The first segment of a robot finger turns on the knuckle and carries the fingertip. Datum: knuckle axis; x to the tip, z to the finger's back.

- Knuckle: 3 mm pin, bush faces 12.1 mm apart. A worm wheel, 16 mm across with a hub 8.9 mm long, sits on it and drives through a 2 mm pin at x 3.8, 1.28 N m peak.
- The finger closes 80° over a fixed nose 8 mm wide, reaching x 7.7 and z −18.2.
- Open stop: fixed ledges at z −1.5, x −7 to −10.8, outside the middle 8.4 mm.
- Middle joint at x 40: 3 mm pin, bush faces 7 mm apart. A 2 mm pin circles it at 5.1 mm radius, from 48° to 137° below forward.
- A 3.8 mm spring hooks on a 1.5 mm pin, 4.3 mm from that joint, 22° up.
- A cover's 4.5 mm post passes vertically at x 26.8.
- 400 a year.

The drive pin decides the material. At 1.28 N m and 3.8 mm radius it carries 337 N, shared by two cheeks. With cheeks 1.5 mm thick and a 2 mm pin that is 56 MPa of bearing pressure, which suits 7075, milled and anodised black.

The bone is 12 mm wide and fits between the bushes with 0.05 mm a side. Its fork is 9 mm wide for the wheel's hub and runs to x 21. The wheel alone needs 8 mm, but the closed finger straddles the nose, whose far corner is 19.8 mm from the axis.

Tails 8.3 mm long behind the knuckle land on the ledges as the open stop.

At the other end a tongue 6.9 mm wide fits between the tip's bushes. Its 3.8 mm radius clears the circling pin by 0.3 mm, and its underside is cut back to z −2 for the same pin. A 4.2 mm slot takes the spring, and a 4.8 mm hole the cover's post.

CAD program (CadQuery, mm):

```python
"""Finger bone. The tongue is slotted for the spring, and cut back underneath for the pin that circles the middle joint."""

import math
import cadquery as cq

PIVOT_D = 3
PRESSED = -0.01
DRIVE_PIN_R = 3.8
PIN_SEAT, HOLE_LEAD = 2, 0.3  # the smallest reamer, so the pins are bought oversize: h6 in H7 is 0.004 to 0.02 tight
TAIL_L, TAIL_H = 8.3, 1.5  # the fork's tails meet the fixed ledges when the finger is fully open: the axis homes there, stalled at its current limit
PHALANX_L, BONE_HALF, BONE_H, FORK_IN, FORK_L, HUB_R, CUTTER_R = 40, 6, 4, 4.5, 21, 6, 1.6
TONGUE_L = 8
TONGUE_HALF = 3.45
TONGUE_R = 3.8
NECK_Z = -2
SPRING_EAR = (4.3, 22)
SPRING_PIN = (1.5, 7)
EAR_R = 1.7
SPRING_WAY = 2.1
COVER_SCREW_AT = (26.8, 0, -5.3)
COVER_POST = 4.5


def polar(r, angle, x=0.0, y=0.0):
    return x + r * math.cos(math.radians(angle)), y + r * math.sin(math.radians(angle))


def fork_side(length):
    """A hub at the origin with a bar along x, and the tail that stops it."""
    return (
        cq.Sketch()
        .circle(HUB_R)
        .push([(length / 2, 0)])
        .rect(length, 2 * BONE_H)
        .reset()
        .push([(-TAIL_L / 2, 0)])
        .rect(TAIL_L, 2 * TAIL_H)
        .reset()
        .clean()
        .vertices(cq.selectors.BoxSelector((-HUB_R, -HUB_R, -1), (HUB_R, HUB_R, 1)))
        .fillet(CUTTER_R - 0.05)
        .reset()
    )


def slot(x, y):
    """Mills through, between the spans x and y."""
    return (
        cq.Workplane("XY")
        .box(x[1] - x[0], abs(y[1] - y[0]), 2 * (HUB_R + 2))
        .edges("|Z")
        .fillet(CUTTER_R)
        .translate((sum(x) / 2, sum(y) / 2, 0))
    )


neck, ear = PHALANX_L - TONGUE_L + 1, polar(*SPRING_EAR, PHALANX_L)
side = (
    fork_side(neck)
    .polygon([
        (neck, NECK_Z),
        (PHALANX_L, NECK_Z),
        polar(EAR_R, 80, *ear),
        (PHALANX_L, BONE_H),
        (neck, BONE_H),
        (neck, NECK_Z),
    ])
    .push([(PHALANX_L, 0)])
    .circle(TONGUE_R)
    .reset()
    .push([ear])
    .circle(EAR_R)
    .reset()
    .clean()
    # The corners that a cutter leaves round.
    .vertices(cq.selectors.BoxSelector((neck - 1, NECK_Z - 1, -1), (ear[0], ear[1], 1)))
    .fillet(CUTTER_R)
    .reset()
)

bone = (
    cq.Workplane("XZ")
    .placeSketch(side)
    .extrude(BONE_HALF, both=True)
    .cut(slot((-12, FORK_L), (-FORK_IN, FORK_IN)))
    .cut(slot((PHALANX_L - HUB_R, PHALANX_L + 10), (-SPRING_WAY, SPRING_WAY)))
)
for way in (-1, 1):
    bone = bone.cut(slot((PHALANX_L - TONGUE_L, PHALANX_L + 10), (way * TONGUE_HALF, way * 10)))

# On ZX the points are (z, x).
bone = (
    bone.copyWorkplane(cq.Workplane("ZX", origin=(0, BONE_HALF, 0)))
    .pushPoints([(0, 0)])
    .cskHole(PIVOT_D + PRESSED, PIVOT_D + 2 * HOLE_LEAD, 90)
    .pushPoints([(0, DRIVE_PIN_R)])
    .cskHole(PIN_SEAT, PIN_SEAT + 2 * HOLE_LEAD, 90)
)
bone = (
    bone.copyWorkplane(cq.Workplane("ZX", origin=(0, TONGUE_HALF, 0)))
    .pushPoints([(0, PHALANX_L)])
    .cskHole(PIVOT_D + PRESSED, PIVOT_D + 2 * HOLE_LEAD, 90)
    .pushPoints([(ear[1], ear[0])])
    .hole(SPRING_PIN[0])
)
bone = (
    bone.copyWorkplane(cq.Workplane("XY", origin=(0, 0, BONE_H)))
    .pushPoints([COVER_SCREW_AT[:2]])
    .hole(COVER_POST + 0.3)
)

result = bone
```
